A fixed steel tube brings cables and purge air into the turning arm of a painting robot, and this part keeps the tube's end centred. The tube carries a hardened, ground sleeve of 55 mm diameter. The arm's aluminium cover turns round it through 210° at up to 110°/s, and has a 61 mm bore, 7 mm deep, that ends on a shoulder with a 57 mm hole. A lip seal sits directly in front of that bore and needs the sleeve to run true. The load is only the tube's sideways spring and some cable weight. There is no grease, and nobody should have to service it. 400 a year.

The bush has to slide dry on hardened steel without scoring it, at only 1.92 rad/s × 27.5 mm = 53 mm/s. Acetal does that, and it turns cleanly from tube.

It is a plain ring, 7 mm long, so it fills the bore from the shoulder to the seal. The outside is 61.08 mm, which gives 0.08 mm of press in the 61 mm seat, and no screw or glue is needed. The bore is 55.12 mm as turned. Pressing can close it by up to about 0.08 mm, so some 0.04 mm of play is left on the sleeve in the tightest case. That keeps the seal's lip evenly loaded and still lets the cover turn freely. It holds only if both sizes are toleranced away from the tight side: the bore 55.12 to 55.17 mm and the outside 61.04 to 61.08 mm, for a seat of 61 H7 and a sleeve no larger than 55 mm. At the loose end 0.01 mm of press is left, and the shoulder and the seal still keep the bush in its bore. Edges are broken by 0.5 mm, which leads the bush into its seat and the sleeve into the bush.

The model, in CadQuery:

```python
"""Duct bush."""

import cadquery as cq

LEAD_IN = 0.5
DUCT_SEAL = (55, 63, 3, 8)
DUCT_BUSH = (55.12, 61.08, -4, DUCT_SEAL[2])

bore, d, z0, z1 = DUCT_BUSH

result = (
    cq.Workplane("XY")
    .workplane(offset=z0)
    .circle(d / 2)
    .circle(bore / 2)
    .extrude(z1 - z0)
    .edges("%CIRCLE")
    .chamfer(LEAD_IN)
)
```
